This part carries the motor, gears, screw bearing and guide tube of a hosed-down (IP65) actuator. 20,000 a year. Datum: screw axis, with z = 0 at the rear cover's joint, front positive; mm.

- Bearing 22 x 11 at z 2.5 to 13.5, held both ways: 1,000 N, 3 kN in a jam. A 12 mm collar turns ahead of it. The nut stops at z 16.
- Motor at x −36.5: face z 8.5, boss 13 x 4, M3 screws at y ±12.5, leads at (−27.4, −8.3). A soft collar round the joint, bore 32.8 and outside 38.2, keeps water out: its 2.4 lip is squeezed to 2 between the motor's face and a seat at z 6.5.
- D-shaped tube, radius 14.5, flat at x 22: end at z 8.5 on a 1.2 gap for a seal; 2.9 screws at (18.2, ±8); side screw M3.5 at z 11.5. A board tongue 8.8 x 0.8 passes at x 18.9.
- Pressed 3 mm gear pins at (−24.44, 5.36) and (−18.15, −6.25), front ends z 7.5 and 4.
- Cable grommet at (−16.6, −12.7): hole 6.2, wall z 4.5 to 6.5, ears 11 x 5 x 2.
- Wire guard: M3 at (−30.2, −13.2), seat z −0.7.
- The cover must come off and reseal.

So many seats on one light body at 20,000 a year call for an aluminium die casting. The rim, posts, gasket track and gear-train seats are then cut in one holding, which keeps the gear centres true.

The floor is 4 mm thick behind the motor and 4.8 behind the tube. With draft on both sides, the tube socket's wall thins from about 2.4 mm at its floor to 1.6 at its mouth. The bearing sits against a cast lip in front and a circlip in a 23 x 1.1 groove behind. In a 3 kN push the groove's shoulder, less the clip's gap, sees 3,000 / 33 mm² = 91 MPa. In a pull the boss wall beside the lip, 1.5 mm thick, sees 3,000 / 113 = 27 MPa.

The socket clears the tube by 0.7 mm at its mouth and 0.3 mm at its floor. Only two stops, one side pad and two small ribs touch it, so little needs machining.

Five tapped posts stand 7 mm behind the joint and take the cover's screws. A track 2 wide and 1.5 deep holds the gasket, while the faced rim meets the cover metal to metal.

The part in CadQuery (millimetres):

```python
"""Gear housing."""

from math import acos, atan2, cos, degrees, dist, radians, sin, tan
import cadquery as cq

OUT_DRAFT = 1.2
IN_DRAFT = 2.5
FACE_STOCK = 0.3
TUBE_R, TUBE_SIDE, TUBE_FLANK, TUBE_CORNER = 14.5, 22, 7, 2
TUBE_Z = 8.5
PORTS = [(18.2, 8), (18.2, -8)]
REAR_SEAL_GAP = 1.2
WINDOW_X, WINDOW_W = (15.5, 20), 10.2  # the board's tongue passes into the gearbox
SIDE_SCREW_Z = (11.5, 100.5)
SIDE_CLEAR, PORT_CLEAR, M3_CLEAR = 3.7, 3.2, 3.4
MOTOR_X, BOX_R, BOX_CORNER = -36.5, 20, 3.5
SOCKET_WALL, SOCKET_Z, PLATE_Z, RING_Z = 2.8, 25, 5, 6.5
BOX_SIDE = TUBE_SIDE + SOCKET_WALL
SPOT_D, SPOT_X = 7.5, BOX_SIDE - 0.4
SOCKET_PLAY, STOP_D, PAD_W, PAD_STOCK = 0.7, 5, 10, 0.55  # the tube stands on two stops and lies against a pad
RIB_D, RIB_PLAY, RIB_ANGLES = 2, 0.03, (130, 230)  # ribs in the socket hold the tube's round side
FLOOR_Z, WELL_Z, LAND_D = 2.5, 4.5, 32.6  # gear floor, well for the motor screws, motor land
RIM_W, TRACK_INSET, TRACK_W, TRACK_DEPTH = 3.7, 1.9, 2, 1.5  # the faced rims meet metal to metal; the gasket lies in a track
BEARING_D, BEARING_W, BEARING_Z = 22, 11, 2.5  # double-row angular contact bearing 30/8, ISO 15
SHOULDER_Z = BEARING_Z + BEARING_W
BOSS_D, BOSS_BACK_Z, BOSS_Z, LIP_D, LIP_RELIEF = 25.6, -0.7, 16, 12.8, 0.5  # bearing boss
GROOVE_D, GROOVE_W = 23, 1.1  # DIN 472 circlip 22 x 1
POST_D, POST_Z, POST_TAP = 6.4, -7, 6.5  # posts for the cover screws; the first three stand round the screw and take its pull
POSTS = [(14.7, 13.5, 45), (14.7, -13.5, -45), (-13.8, 13.8, 90), (-43.3, 11.8, 120), (-43.3, -11.8, -120)]
POST_HOLES = [(x, y) for x, y, way in POSTS]
WALL = 2.7
ENTRY, ENTRY_D, ENTRY_SEAT_D, ENTRY_Z = (-16.6, -12.7), 6.2, 7.2, 4.5
EARS_L = 11
EARS_W = 5
GUARD_Y = -4.9
GUARD_SCREW, GUARD_TAP = (-30.2, -13.2), 5.8
MOTOR_Z = 8.5
MOTOR_SEAT_D = 13.1
MOTOR_SCREWS, MOTOR_OUTLET, OUTLET_D = [(0, 12.5), (0, -12.5)], (9.1, -8.3), 4.5  # the leads leave through the face
MOTOR_HOLES = [(MOTOR_X + x, y) for x, y in MOTOR_SCREWS]
OUTLET = (MOTOR_X + MOTOR_OUTLET[0], MOTOR_OUTLET[1])
MODULE = 0.6
PINION_N, WHEEL_N, OUTPUT_N = 13, 31, 51
COMPOUND_W = 9
GEAR_Z = (1.75, -2.6)
AXLE_Z = (7.5, 4)
AXLE_BOSS_D = 6.2
AXLE_SEAT = 2.98
SHIM_T, END_PLAY = 0.5, 0.25
THRUST_Z = [(z + END_PLAY + SHIM_T, z - COMPOUND_W - END_PLAY - SHIM_T) for z in GEAR_Z]
FIRST_CENTRES, LAST_CENTRES = MODULE * (PINION_N + WHEEL_N) / 2, MODULE * (PINION_N + OUTPUT_N) / 2
AXLE_ANGLE = 199


def polar(r, angle, about=(0, 0)):
    return about[0] + r * cos(radians(angle)), about[1] + r * sin(radians(angle))


def bearing_of(start, end):
    return degrees(atan2(end[1] - start[1], end[0] - start[0]))


MOTOR_AT, SECOND_AXLE = (MOTOR_X, 0), polar(LAST_CENTRES, AXLE_ANGLE)
FIRST_AXLE = polar(FIRST_CENTRES, bearing_of(MOTOR_AT, SECOND_AXLE) + degrees(acos(dist(MOTOR_AT, SECOND_AXLE) / 2 / FIRST_CENTRES)), MOTOR_AT)
AXLES = [FIRST_AXLE, SECOND_AXLE]


def flank_y(grow, x):
    return (TUBE_R + grow) / cos(radians(TUBE_FLANK)) - x * tan(radians(TUBE_FLANK))


def tube_outline(grow=0, corner=TUBE_CORNER):
    """The guide tube's D section, grown all round."""
    r, side = TUBE_R + grow, TUBE_SIDE + grow
    top, bottom = polar(r, 90 - TUBE_FLANK), polar(r, TUBE_FLANK - 90)
    wire = (
        cq.Workplane("XY")
        .moveTo(*top)
        .threePointArc((-r, 0), bottom)
        .lineTo(side, -flank_y(grow, side))
        .lineTo(side, flank_y(grow, side))
        .close()
        .val()
    )
    return cq.Sketch().face(wire).vertices(">X").fillet(corner)


def box_outline(inset=0, corner=None):
    """The gearbox: round about the motor, with 45 degree corners that run into the socket's."""
    r, side = BOX_R - inset, BOX_SIDE - inset
    knee = flank_y(SOCKET_WALL - BOX_CORNER, BOX_SIDE - BOX_CORNER) + (BOX_CORNER - inset) * tan(radians(22.5))
    shoulder = side - r + knee
    wire = (
        cq.Workplane("XY")
        .moveTo(MOTOR_X, r)
        .threePointArc((MOTOR_X - r, 0), (MOTOR_X, -r))
        .lineTo(shoulder, -r)
        .lineTo(side, -knee)
        .lineTo(side, knee)
        .lineTo(shoulder, r)
        .close()
        .val()
    )
    corners = cq.selectors.BoxSelector((0, -BOX_R - 1, -1), (BOX_SIDE + 1, BOX_R + 1, 1))
    return cq.Sketch().face(wire).vertices(corners).fillet(corner or BOX_CORNER - inset)


def discs(d, *places):
    return cq.Sketch().push(places or [(0, 0)]).circle(d / 2)


def oblong(x0, x1, width, corner):
    return cq.Sketch().push([((x0 + x1) / 2, 0)]).rect(x1 - x0, width).reset().vertices().fillet(corner)


def ears(grow=0):
    return oblong(-EARS_L / 2 - grow, EARS_L / 2 + grow, EARS_W + 2 * grow, 1.5 + grow)


def webs(width, reach, places):
    """Round-ended strips that run from the cover screws toward the wall."""
    middles = [
        cq.Location((x, y, 0), (0, 0, 1), way) * cq.Location((reach / 2, 0, 0))
        for x, y, way in places
    ]
    return cq.Sketch().push(middles).slot(reach, width)


def prism(outline, start, end, draft=0, edge=0):
    """Extrudes an outline from one z to another; it narrows by the draft, and its far edge may be rounded."""
    body = cq.Workplane("XY").placeSketch(outline).extrude(abs(end - start), taper=draft)
    if edge:
        body = body.faces(">Z").edges().fillet(edge)
    if end < start:
        body = body.mirror("XY")
    return body.translate((0, 0, start))


def band(width, start, end, inset=TRACK_INSET):
    """A strip that runs round the gearbox's rim."""
    return prism(box_outline(inset - width / 2), start, end).cut(prism(box_outline(inset + width / 2), start, end))


def cross_hole(d, z, start, end):
    return cq.Workplane("YZ", origin=(start, 0, 0)).center(0, z).circle(d / 2).extrude(end - start)


def housing_casting():
    floor = TUBE_Z - REAR_SEAL_GAP
    socket_foot = cq.selectors.BoxSelector(
        (-1.5 * BOX_R, -1.5 * BOX_R, PLATE_Z - 0.1), (1.5 * BOX_R, 1.5 * BOX_R, PLATE_Z + 0.1), boundingbox=True
    )
    socket = (
        prism(discs(4 * BOX_R), 0, PLATE_Z)
        .union(prism(tube_outline(SOCKET_WALL, BOX_CORNER), 0, SOCKET_Z, OUT_DRAFT, 0.6))
        .edges(socket_foot)
        .fillet(0.8)
        .intersect(prism(oblong(-BOX_R, BOX_SIDE + 1, 2 * BOX_R - 2, 1), 0, SOCKET_Z))
        .intersect(prism(box_outline(), 0, SOCKET_Z, OUT_DRAFT))
    )
    casting = (
        prism(box_outline(), 0, PLATE_Z, OUT_DRAFT, 0.5)
        .union(prism(discs(2 * BOX_R, MOTOR_AT), 0, RING_Z, OUT_DRAFT, 0.5))
        .union(socket)
        .union(prism(discs(LAND_D, MOTOR_AT), RING_Z, MOTOR_Z, 4))
        .union(prism(discs(7, SECOND_AXLE), FLOOR_Z, RING_Z, 4))
        .union(prism(ears(3), FLOOR_Z, RING_Z, 4).translate((*ENTRY, 0)))
        .cut(prism(tube_outline(SOCKET_PLAY, TUBE_CORNER + SOCKET_PLAY), SOCKET_Z, floor, 1.4))
        .union(prism(oblong(TUBE_SIDE - PAD_STOCK, BOX_SIDE - 1.2, PAD_W, 0.9), floor, SOCKET_Z - 1, 1))
        .union(prism(discs(RIB_D, *[polar(TUBE_R + RIB_PLAY + RIB_D / 2, angle) for angle in RIB_ANGLES]), floor, SOCKET_Z - 2, 0.6))
        .union(prism(discs(STOP_D, *PORTS), floor, TUBE_Z + 0.3, 10))
        .union(prism(discs(BOSS_D), floor, BOSS_Z, IN_DRAFT, 1.5))
        .cut(prism(box_outline(RIM_W, 2), 0, FLOOR_Z, 6, 0.6))
        .cut(prism(discs(LAND_D - 0.8, MOTOR_AT), 0, WELL_Z, IN_DRAFT, 0.4))
        .cut(prism(discs(ENTRY_SEAT_D - 0.6, ENTRY), 0, ENTRY_Z - FACE_STOCK, IN_DRAFT))
        .cut(prism(ears(0.2), FLOOR_Z, ENTRY_Z, IN_DRAFT).translate((*ENTRY, 0)))
        .cut(prism(discs(6, *PORTS), 0, FLOOR_Z, IN_DRAFT))  # room for the tube screws' heads
        .union(band(WALL, 0, -FACE_STOCK, WALL / 2))
        .union(prism(discs(BOSS_D + 0.6), FLOOR_Z, BOSS_BACK_Z, 3, 0.5))
        .union(prism(webs(POST_D + 0.4, 2, POSTS), WELL_Z, 0, 2))
        .union(prism(discs(POST_D, *POST_HOLES), 0, POST_Z - FACE_STOCK, 1.5))
        .union(prism(discs(6.2, GUARD_SCREW), WELL_Z, BOSS_BACK_Z, 2))
        .union(
            prism(oblong(SECOND_AXLE[0], -BEARING_D / 2 + 1, 2.4, 1), WELL_Z, BOSS_BACK_Z + 0.2, 3)
            .translate((0, GUARD_Y - 1.2, 0))
        )  # rib between the bosses
    )
    for axle, (front, back) in zip(AXLES, THRUST_Z):
        casting = casting.union(prism(discs(AXLE_BOSS_D, axle), WELL_Z, front, 2))
    return (
        casting
        .cut(prism(discs(BEARING_D - 0.5), BOSS_BACK_Z, SHOULDER_Z - 0.3, 2))
        .cut(prism(discs(18), SHOULDER_Z - 0.3, SHOULDER_Z + LIP_RELIEF, 8))  # clears the inner ring
        .cut(prism(discs(LIP_D + 0.4), BOSS_Z, SHOULDER_Z, 5))
        .cut(prism(discs(MOTOR_SEAT_D - 0.25, MOTOR_AT), MOTOR_Z, WELL_Z, 5))
        .cut(prism(oblong(*WINDOW_X, WINDOW_W, 1), floor, FLOOR_Z, IN_DRAFT))
        .cut(prism(discs(OUTLET_D + 0.3, OUTLET), MOTOR_Z, WELL_Z, 3))
    )


housing = (
    housing_casting()
    .cut(band(WALL, 0, -FACE_STOCK, WALL / 2))
    .cut(prism(discs(POST_D, *POST_HOLES), POST_Z, POST_Z - FACE_STOCK))
    .cut(band(TRACK_W, 0, TRACK_DEPTH))
    .cut(prism(discs(BEARING_D), BOSS_BACK_Z, SHOULDER_Z))
    .cut(prism(discs(GROOVE_D), BEARING_Z - GROOVE_W, BEARING_Z))
    .cut(prism(discs(MOTOR_SEAT_D, MOTOR_AT), WELL_Z, MOTOR_Z))
    .cut(prism(discs(M3_CLEAR, *MOTOR_HOLES), WELL_Z, MOTOR_Z))
    .cut(prism(oblong(PORTS[0][0] - 3, TUBE_SIDE, 2 * PORTS[0][1] + 6, 3), TUBE_Z, SOCKET_Z))
    .cut(prism(discs(PORT_CLEAR, *PORTS), FLOOR_Z, TUBE_Z))
    .cut(prism(discs(3, *POST_HOLES), POST_Z, POST_Z + POST_TAP))
    .cut(prism(discs(3, GUARD_SCREW), BOSS_BACK_Z, BOSS_BACK_Z + GUARD_TAP))
    .cut(prism(discs(ENTRY_SEAT_D, ENTRY), POST_Z, ENTRY_Z))
    .cut(prism(discs(ENTRY_D, ENTRY), ENTRY_Z, RING_Z))
)
for axle, end in zip(AXLES, (MOTOR_Z, AXLE_Z[1] + 0.3)):
    housing = housing.cut(prism(discs(AXLE_SEAT, axle), POST_Z, end))

result = (
    housing
    .cut(cross_hole(SIDE_CLEAR, SIDE_SCREW_Z[0], TUBE_SIDE, BOX_SIDE))
    .cut(cross_hole(SPOT_D, SIDE_SCREW_Z[0], SPOT_X, BOX_SIDE))
)
```
